This piece carries a 42 kg servo motor on its machine and holds its front bearing and brake. Stations run rearward from the mounting face. Angles start at horizontal, counter-clockwise from the rear.
- Machine: 174 mm square flange, four 13.5 holes on a 200 circle at 45°, pilot 114.3 × 3.2.
- Bearing liner, 106.1 × 25: pressed in at 12 to 37. Retainer M108 × 1.5 ahead, thread to 8.
- Brake, 144 across: seats at 43, spigot 79.9; M5 screws at radius 65, 22.5° + 90° steps.
- Next bracket at 97: spigot 152.9 × 3; M6 threads at radius 84.5, 67.5° + 90° steps. Close its 12 mm notches, midway between.
- Receptacle on top at 84: M3 on an 18.26 square, barrel 15.9.

Loads: 5.8 kN radial at the bearing, 147 N m. Coolant splashes. 4,000 a year.

Ears 18 mm thick stand next to a wall of 3.5 mm at the rear, so I pour it in a gravity die, which feeds thick sections better than pressure casting. A slide forms the connector block.

The bearing load goes from a hub with 5 to 6 mm of wall round the liner, through eight radial ribs, to the corners. The floor between them can then be 6 mm. A 6 mm shoulder behind the bearing, bored to 80, also centres the brake.

The M6 bolts enter from the mounting face. Their heads sit in 10 mm sinks, 4 mm below it, so the machine's face stays flat. Beads thicken the wall along these bolts.

At the rear, the 153 mm register is bored into lands in the octagon's corners. The wide ones also shut the neighbour's notches. Pilot, thread, liner seat, brake face and register are all turned.

The part in FreeCAD (millimetres):

```python
"""Brake housing."""

import math

import FreeCAD as App
import Part
from FreeCAD import Vector

BOLT_R = 84.5  # all body bolts stand in the octagon's corners
TIE_ANGLE, BOLT_ANGLE = 22.5, 67.5
POURED_STOCK = 1.5
BREAK = 0.5  # lead-in on bores and spigots
M6_CLEAR = 6.6
PITCH = {3: 0.5, 4: 0.7, 5: 0.8, 6: 1.0}
RIB, RIB_DRAFT = 3, 1.5
HOUSING_BOSS, LAND = (75, 8, 14, 3, 3), (75, 11, 20, 3, 3)  # a land shuts the notch of the front bracket behind it
HOUSING_L, HOUSING_REAR, HOUSING_CORNER, HOUSING_DRAFT = 97, 166, 10, 0.7
FLANGE, FLANGE_CORNER, FLANGE_T = 174, 17, 10
LIP, LIP_T, BULGE_R = 171, 7, 8.7
BEAD_FRONT_R, BEAD_R, BEAD_BLEND = 8.4, 5.5, 3  # along the housing bolts
COLLAR_END, RAMP_END, RAMP_ANGLE = 17.5, 24, 21
EAR_W, EAR_T = 29, 18
FIXING_R, FIXING_D = 100, 13.5
PILOT_D, PILOT_H = 114.3, 3.2
BOLT_SINK_D, BOLT_SINK = 11, 10
STRIP_X, STRIP_TOP = 13, 86.5
HOUSING_ROOM, HOUSING_FLOOR = 159, 6
REGISTER_D, REGISTER_H = 153, 3
THREAD_D, THREAD_END = 108, 8
RELIEF_D, RELIEF_END = 108.6, 11.5
SHOULDER_D = 80
BRAKE_BOSS_D, BRAKE_BOSS_TAP = 10, 13
PAD_TAP = 9
BLOCK_TOP = 100
BLOCK_DRAFT = 1.5
PORT_DEPTH = 24
BRAKE_PLUG = dict(at=84, pad=BLOCK_TOP, square=25.4, holes=18.26, below=8, port=16.5)
FRONT_BEARING, FRONT_BEARING_AT = (45, 100, 25), 12  # 6309
FRONT_SEAT_D = 106
BRAKE_AT = 43
BRAKE_D = 144
BRAKE_R = 65
MOUNT_ANGLE = 22.5
X_AXIS, Z_AXIS = Vector(1, 0, 0), Vector(0, 0, 1)


def tan(angle):
    return math.tan(math.radians(angle))


def polar(r, angle):
    return r * math.cos(math.radians(angle)), r * math.sin(math.radians(angle))


def square_of(pitch):
    return [(x * pitch / 2, y * pitch / 2) for x, y in ((-1, -1), (1, -1), (1, 1), (-1, 1))]


def rounded_square(side, corner):
    return [(x, y, corner) for x, y in square_of(side)]


def rounded_corner(before, point, after):
    """Where the arc that rounds a corner (x, y, radius) starts, has its middle and ends; a plain corner stays one point."""
    corner = Vector(point[0], point[1], 0)
    if len(point) < 3:
        return [corner]
    a, b = ((Vector(p[0], p[1], 0) - corner).normalize() for p in (before, after))
    half = math.acos(a.dot(b)) / 2
    reach, depth = point[2] / math.tan(half), point[2] / math.sin(half) - point[2]
    return [corner + a * reach, corner + (a + b).normalize() * depth, corner + b * reach]


def outline(points, z=0):
    """A closed wire through (x, y) or (x, y, corner radius)."""
    corners = [rounded_corner(points[k - 1], p, points[(k + 1) % len(points)]) for k, p in enumerate(points)]
    edges = []
    for last, corner in zip(corners[-1:] + corners, corners):
        if (corner[0] - last[-1]).Length > 1e-6:
            edges.append(Part.LineSegment(last[-1], corner[0]).toShape())
        if len(corner) == 3:
            edges.append(Part.Arc(*corner).toShape())
    return Part.Wire(edges).translated(Vector(0, 0, z))


def inset(points, distance):
    """A counterclockwise outline, moved inward."""
    moved = []
    for k, (x, y, *rest) in enumerate(points):
        before, after = points[k - 1], points[(k + 1) % len(points)]
        a = Vector(x - before[0], y - before[1], 0).normalize()
        b = Vector(after[0] - x, after[1] - y, 0).normalize()
        shift = distance / (1 + a.dot(b))
        turn = math.copysign(distance, a.cross(b).z)
        moved.append((x - (a.y + b.y) * shift, y + (a.x + b.x) * shift, *(r - turn for r in rest)))
    return moved


def drafted(points, z, height, taper):
    """A prism on an outline at z that gets smaller toward its other end."""
    end = inset(points, abs(height) * tan(taper))
    return Part.makeLoft([outline(points, z), outline(end, z + height)], True, True)


def slot(x0, x1, r, z):
    """A slot along X between two centres."""
    a, b, c, d = Vector(x0, -r, z), Vector(x1, -r, z), Vector(x1, r, z), Vector(x0, r, z)
    return Part.Wire([
        Part.LineSegment(a, b).toShape(),
        Part.Arc(b, Vector(x1 + r, 0, z), c).toShape(),
        Part.LineSegment(c, d).toShape(),
        Part.Arc(d, Vector(x0 - r, 0, z), a).toShape(),
    ])


def drafted_slot(x0, x1, r, z, height, taper):
    return Part.makeLoft([slot(x0, x1, r, z), slot(x0, x1, r - height * tan(taper), z + height)], True, True)


def drafted_bar(x0, x1, half, z, height, taper):
    """A bar along X with drafted sides and square ends."""
    top = half - height * tan(taper)
    corners = [Vector(x0, -half, z), Vector(x0, half, z), Vector(x0, top, z + height), Vector(x0, -top, z + height)]
    return Part.Face(Part.makePolygon(corners + corners[:1])).extrude(Vector(x1 - x0, 0, 0))


def turned_by(points, angle):
    c, s = polar(1, angle)
    return [(x * c - y * s, x * s + y * c, *rest) for x, y, *rest in points]


def mirrored(points):
    """An outline that is symmetric about X, from its upper half."""
    return [(x, -y, *rest) for x, y, *rest in points] + points[::-1]


def revolved(points):
    """A solid about Z from half its axial section through (radius, z)."""
    face = Part.Face(outline(points)).rotated(Vector(), X_AXIS, 90)
    return face.revolve(Vector(), Z_AXIS, 360)


def around(shape, count, angle):
    """Copies of a shape, evenly spaced about Z from a first angle."""
    return [shape.rotated(Vector(), Z_AXIS, angle + 360 / count * k) for k in range(count)]


def joined(part, others):
    return part.fuse(others).removeSplitter().Solids[0]


def inside_edges(part, where, kink=0.5):
    """The inside corners of a part whose middles pass a test of (x, y, z); kink is the sine of the least angle that counts."""
    found = []
    for edge in part.Edges:
        middle = edge.valueAt(edge.getParameterByLength(edge.Length / 2))
        if not where(middle.x, middle.y, middle.z):
            continue
        faces = part.ancestorsOfType(edge, Part.Face)
        if len(faces) < 2:
            continue
        a, b = (face.normalAt(*face.Surface.parameter(middle)) for face in faces[:2])
        # Beside an inside corner, the way from one normal to the other leads into the material
        if a.cross(b).Length > kink and part.isInside(middle + (a - b).normalize() * 0.01, 1e-6, False):
            found.append(edge)
    return found


def octagon(across, corner, at_ties=None, at_bolts=None):
    """The body's outline. Its corners at TIE_ANGLE or at the bolts may be indented, for a land or a boss."""
    tip, points = across / 2 / math.cos(math.pi / 8), []
    for k in range(8):
        shape = [(tip, 0, corner)]
        indent = at_bolts if k % 2 else at_ties
        if indent:
            reach, foot, mouth, foot_r, mouth_r = indent
            shape = mirrored([(tip - mouth / 2 * tan(22.5), mouth / 2, mouth_r), (reach, foot / 2, foot_r)])
        points += turned_by(shape, TIE_ANGLE + 45 * k)
    return points


def tap_drill_depth(size, depth):
    return depth + 3 * PITCH[size]


def tapped_hole(size, depth):
    """A blind metric thread that runs down from z = 0, with its mouth and the drill's point."""
    core, deep = (size - PITCH[size]) / 2, tap_drill_depth(size, depth)
    return revolved([(0, 0), (size / 2 + 0.2, 0), (size / 2, -0.2), (size / 2, -depth), (core, -depth), (core, -deep), (0, -deep - core / tan(70))])


def pad_plane(plug, lift=0):
    """The face that a receptacle sits on."""
    return App.Placement(Vector(0, plug["pad"] + lift, plug["at"]), App.Rotation(X_AXIS, -90))


def connector_block(plug, foot, stock):
    """The raised block under a receptacle, as cast."""
    side = plug["square"] + 2 * (plug["pad"] - foot) * tan(BLOCK_DRAFT)
    block = drafted(rounded_square(side, 3.5), 0, plug["pad"] - foot + stock, BLOCK_DRAFT)
    return block.transformed(pad_plane(plug, foot - plug["pad"]).toMatrix())


def connector_port(plug, stock):
    """The cored way for the leads under a receptacle."""
    r, depth = plug["port"] / 2 + (plug["below"] + stock) * tan(2), PORT_DEPTH + stock
    return Part.makeCone(r, r - depth * tan(2), depth, Vector(0, plug["pad"] + stock, plug["at"]), Vector(0, -1, 0))


def ribs(r0, r1, z, height):
    """Eight radial ribs toward the octagon's corners, standing on z."""
    return around(drafted_bar(r0, r1, RIB / 2 + height * tan(RIB_DRAFT), z, height, RIB_DRAFT), 8, TIE_ANGLE)


def brake_boss(r0, r1, r, z, height, taper):
    """A boss with a round outer end, that runs out from the hub along X."""
    end = Part.makeCone(r, r - height * tan(taper), height, Vector(), Z_AXIS, 180)
    end = end.rotated(Vector(), Z_AXIS, -90).translated(Vector(r1, 0, z))
    return joined(drafted_bar(r0, r1, r, z, height, taper), [end])


def beads(z0, r0, z1, r1):
    """The swellings of the four corners in which the housing bolts run."""
    return around(Part.makeCone(r0, r1, z1 - z0, Vector(-BOLT_R, 0, z0)), 4, BOLT_ANGLE)


def housing_casting():
    seat_r, stock = FRONT_SEAT_D / 2, POURED_STOCK
    hub_top = BRAKE_AT + stock
    # Flange: the die parts at the step between lip and band
    part = drafted(rounded_square(LIP + 0.5, FLANGE_CORNER - 1), LIP_T, -LIP_T - stock, 2)
    part = joined(part, beads(-stock, BULGE_R - 0.3, LIP_T, BULGE_R))
    part = joined(part, [drafted(rounded_square(FLANGE, FLANGE_CORNER), LIP_T, FLANGE_T - LIP_T, 2)])
    # Collar, ramp and shell
    part = joined(part, [drafted(octagon(FLANGE, HOUSING_CORNER + 1.5), LIP_T, COLLAR_END - LIP_T, 2)])
    collar = FLANGE - 2 * (COLLAR_END - LIP_T) * tan(2)
    ramp = octagon(collar, HOUSING_CORNER + 1.5 - (FLANGE - collar) / 2)
    part = joined(part, [drafted(ramp, COLLAR_END, RAMP_END - COLLAR_END + 1, RAMP_ANGLE)])
    shell = HOUSING_REAR + 2 * (HOUSING_L - LIP_T) * tan(HOUSING_DRAFT)
    body = drafted(octagon(shell, HOUSING_CORNER), LIP_T, HOUSING_L + stock - LIP_T, HOUSING_DRAFT)
    body = joined(body, beads(LIP_T, BEAD_FRONT_R, HOUSING_L + stock, BEAD_R))
    body = body.makeFillet(BEAD_BLEND, inside_edges(body, lambda x, y, z: z > LIP_T + 1, 0.1))
    part = joined(part, [body])
    # Ears round the fixing holes
    ear = drafted_slot(FIXING_R - 20, FIXING_R, (EAR_W + 1) / 2, FLANGE_T - 1, EAR_T - FLANGE_T + 1, 5)
    ear = ear.makeFillet(1.5, [e for e in ear.Edges if e.CenterOfMass.z > EAR_T - 0.01])
    part = joined(part, around(ear, 4, 45))
    # Brake connector block, with two ribs that run from it to the collar
    foot = HOUSING_REAR / 2 - 1
    part = joined(part, [connector_block(BRAKE_PLUG, foot, stock)])
    for side in (-1, 1):
        rib = [(side * STRIP_X - 2.2, foot), (side * STRIP_X + 2.2, foot), (side * STRIP_X + 0.9, STRIP_TOP, 0.6), (side * STRIP_X - 0.9, STRIP_TOP, 0.6)]
        strip = Part.Face(outline(rib, COLLAR_END - 1)).extrude(Vector(0, 0, HOUSING_L + stock - COLLAR_END + 1))
        part = joined(part, [strip])
    part = part.makeFillet(1, inside_edges(part, lambda x, y, z: abs(x) < STRIP_X + 4 and y > 0 and z > COLLAR_END + 0.5))
    # Room for the brake, with a bolt boss or a land for the register in each corner
    room = octagon(HOUSING_ROOM, 3, LAND, HOUSING_BOSS)
    hollow = drafted(room, HOUSING_L + stock, HOUSING_FLOOR - HOUSING_L - stock, 1)
    hollow = hollow.makeFillet(1.2, [e for e in hollow.Edges if e.CenterOfMass.z < HOUSING_FLOOR + 0.01])
    part = part.cut(hollow).cut(connector_port(BRAKE_PLUG, stock))
    part = joined(part, [Part.makeCylinder(PILOT_D / 2 + stock, PILOT_H + stock, Vector(0, 0, -PILOT_H - stock))])
    # Bearing hub, ribs and brake bosses
    hub = revolved([
        (0, 0), (BOLT_R - 3, 0), (BOLT_R - 3, HOUSING_FLOOR), (seat_r + 6.5, HOUSING_FLOOR, 2), (seat_r + 4.5, hub_top), (0, hub_top),
    ])
    hub = joined(hub, ribs(seat_r + 2, BOLT_R - 5, HOUSING_FLOOR - 1, 30))
    boss_r = BRAKE_BOSS_D / 2 + (hub_top - HOUSING_FLOOR) * tan(1)
    boss = brake_boss(seat_r, BRAKE_R, boss_r, HOUSING_FLOOR - 1, hub_top - HOUSING_FLOOR + 1, 1)
    hub = joined(hub, around(boss, 4, MOUNT_ANGLE))
    hub = hub.makeFillet(1, inside_edges(hub, lambda x, y, z: z > 0))
    return joined(part, [hub])


seat_r, seat_end, core_r = FRONT_SEAT_D / 2, FRONT_BEARING_AT + FRONT_BEARING[2], THREAD_D / 2
part = housing_casting()
# Flange face and pilot
part = part.cut(revolved([
    (0, -10), (FLANGE, -10), (FLANGE, 0), (PILOT_D / 2, 0), (PILOT_D / 2, BREAK - PILOT_H), (PILOT_D / 2 - BREAK, -PILOT_H), (0, -PILOT_H),
]))
# Retainer thread M108 x 1.5, the liner's seat and the bearing's shoulder
part = part.cut(revolved([
    (0, -PILOT_H), (core_r + 0.2, -PILOT_H), (core_r, 0.2 - PILOT_H), (core_r, THREAD_END), (RELIEF_D / 2, THREAD_END), (RELIEF_D / 2, RELIEF_END),
    (seat_r + BREAK, RELIEF_END), (seat_r, RELIEF_END + BREAK), (seat_r, seat_end), (SHOULDER_D / 2, seat_end),
    (SHOULDER_D / 2, BRAKE_AT - BREAK), (SHOULDER_D / 2 + BREAK, BRAKE_AT), (BRAKE_D / 2, BRAKE_AT), (BRAKE_D / 2, BRAKE_AT + 3), (0, BRAKE_AT + 3),
]))
# Rear face and register
part = part.cut(revolved([
    (0, HOUSING_L - REGISTER_H - 1), (REGISTER_D / 2, HOUSING_L - REGISTER_H - 1), (REGISTER_D / 2, HOUSING_L - BREAK),
    (REGISTER_D / 2 + BREAK, HOUSING_L), (FLANGE, HOUSING_L), (FLANGE, HOUSING_L + 5), (0, HOUSING_L + 5),
]))
part = part.cut(around(Part.makeCylinder(FIXING_D / 2, EAR_T, Vector(FIXING_R, 0, 0)), 4, 45))
part = part.cut(around(Part.makeCylinder(BOLT_SINK_D / 2, BOLT_SINK, Vector(BOLT_R, 0, 0)), 4, BOLT_ANGLE))
part = part.cut(around(Part.makeCylinder(M6_CLEAR / 2, HOUSING_L, Vector(BOLT_R, 0, 0)), 4, BOLT_ANGLE))
part = part.cut(around(tapped_hole(5, BRAKE_BOSS_TAP).translated(Vector(BRAKE_R, 0, BRAKE_AT)), 4, MOUNT_ANGLE))
part = part.cut(Part.makeBox(50, 5, 50, Vector(-25, BRAKE_PLUG["pad"], BRAKE_PLUG["at"] - 25)))
pad = pad_plane(BRAKE_PLUG).toMatrix()
part = part.cut([tapped_hole(3, PAD_TAP).translated(Vector(x, y, 0)).transformed(pad) for x, y in square_of(BRAKE_PLUG["holes"])])

result = part.removeSplitter()
Part.show(result)
```
